A quarter-turn key lock holds the door of an IP65 electrical box shut. This part is its fixed body. Depths are from the door's outer face.

- Door: 2 mm thick, with a 22.4 mm hole that has two flats 20.2 mm apart. An M22 × 1.5 panel nut clamps the body from behind.
- Panel seal: O-ring 22 × 2 round the hole, under the body.
- Turning insert: a 16.5 mm flange whose back sits 3 mm deep, then a spindle reaching 21.5 mm deep, which tapers evenly from 10 mm at the flange to 9.7 mm at that depth. It is sealed by an O-ring 10 × 1.5.
- The key needs a round well 17.5 mm wide, open to the front.
- A cam 15 mm wide and 4 mm thick sits on the spindle's end, its front 21.5 mm deep. The body must stop it at both ends of a 90 degree turn.
- The door seal pulls the insert inwards with up to 150 N. The pull acts on the cam, 18 to 28 mm from the spindle's axis.
- IP65, -20 to +40 °C; 2,000 a year.

One moulding in PA6-GF30 can combine shield, threaded barrel, bearing and cam stops, and it can't rust.

The shield rests on the door and stands 5 mm proud. Inside it, a seat 1.6 mm above the door squeezes the 2 mm panel ring by a fifth. The barrel's flats, about 20 mm apart at the door, stop it turning with the key.

The well's floor takes the insert's pull. The ring between the 16.5 mm flange and the 12.5 mm O-ring groove has 91 mm², so 150 N gives 1.6 MPa on average, and more at the edge towards which the cam tilts the insert.

A solid barrel would sink and warp, so a hollow separates the outer wall from a 13 mm tube that guides the spindle almost to the cam. The tube also takes the cam's tilt: 150 N acting 28 mm out, less the 8.25 mm to the flange's edge, makes 3 N·m, or 180 N at each end of the 16.3 mm bore. At the tube's root, 13.8 mm from its end, that bends it to about 19 MPa, against some 100 MPa for damp PA6-GF30. The barrel's end carries on 2.3 mm beside the cam as an L-shaped shoulder, whose two faces stop it 90 degrees apart.

Two split jaws form the outside thread.

CAD program (build123d, mm):

```python
"""Lock housing."""

from contextlib import contextmanager
from build123d import *

CUT, CENTRE, DRAFT = Mode.SUBTRACT, [(0, 0)], 1
SHEET = 1.5
FRONT = 20
BARREL = 22
LOCK_FLATS = 20
SQUEEZED = 1.6
SEAL_ROOM = 27
SPINDLE_BORE = 10.3
RING_SEAT = 12.5
SHIELD, SHIELD_TIP, LOCK_TOP, KEY_WELL, KEY_FLOOR = (-18.5, 17), (5, 27.5), 5, 17.5, -3
CAM_WIDTH = 15
CAM_Z = -FRONT - SHEET
CAM_STOP = 2.5
WALL = 2


@contextmanager
def extruded(z0, z1, mode=Mode.ADD, draft=DRAFT, plane=Plane.XY):
    """Extrudes the sketch drawn inside it from z0 to z1, narrowing by the draft."""
    with BuildSketch(mode=Mode.PRIVATE) as sketch:
        yield
    way = (0, 0, abs(z1 - z0))
    prisms = [Solid.extrude_taper(f, way, draft) if draft else Solid.extrude(f, way) for f in sketch.faces()]
    add([plane.offset(z0) * (p if z1 > z0 else p.mirror(Plane.XY)) for p in prisms], mode=mode)


def pad(w, h, z0, z1, at=CENTRE, r=0, mode=Mode.ADD, draft=DRAFT, plane=Plane.XY):
    with extruded(z0, z1, mode, draft, plane), Locations(*at):
        RectangleRounded(w, h, r) if r else Rectangle(w, h)


def block(w, h, z0, z1, at=CENTRE, r=0, mode=Mode.ADD, plane=Plane.XY):
    pad(w, h, z0, z1, at, r, mode, 0, plane)


def boss(d, z0, z1, at=CENTRE, mode=Mode.ADD, draft=DRAFT, plane=Plane.XY):
    with extruded(z0, z1, mode, draft, plane), Locations(*at):
        Circle(d / 2)


def rod(d, z0, z1, at=CENTRE):
    boss(d, z0, z1, at, draft=0)


def hole(d, z0, z1, at=CENTRE, plane=Plane.XY):
    boss(d, z0, z1, at, CUT, 0, plane)


def top_edges():
    return faces().sort_by(Axis.Z)[-1].outer_wire().edges()


end = CAM_Z + 0.2
with BuildSketch() as shield:
    with BuildLine():
        for x in SHIELD:
            ThreePointArc(SHIELD_TIP, (x, 0), (SHIELD_TIP[0], -SHIELD_TIP[1]))
    make_face()
    fillet(vertices(), 4)
with BuildPart() as p:
    with extruded(0, LOCK_TOP, draft=3):
        add(shield)
    fillet(top_edges(), 1.5)
    with extruded(0, LOCK_TOP - WALL, CUT):
        add(shield)
        offset(amount=-WALL)
    boss(SEAL_ROOM, LOCK_TOP - WALL, SQUEEZED)
    rod(BARREL, SQUEEZED, end - CAM_STOP)  # M22 x 1.5
    pad(4, BARREL, end - CAM_STOP, SQUEEZED, [(s * (LOCK_FLATS / 2 + 1.8), 0) for s in (-1, 1)], mode=CUT, draft=0.5)
    block(30, 30, end - CAM_STOP, end, [(15 - CAM_WIDTH / 2 - 0.05,) * 2], CAM_WIDTH / 2 - 1, CUT)  # leaves the cam's stop
    boss(KEY_WELL, LOCK_TOP, KEY_FLOOR, mode=CUT)
    boss(16.6, end - CAM_STOP, KEY_FLOOR - 4.5, mode=CUT)
    boss(13, KEY_FLOOR - 4.5, end)  # guides the insert right up to the cam
    hole(RING_SEAT, KEY_FLOOR, KEY_FLOOR - 2)
    boss(SPINDLE_BORE, KEY_FLOOR, end, mode=CUT, draft=0.5)

result = p.part
```
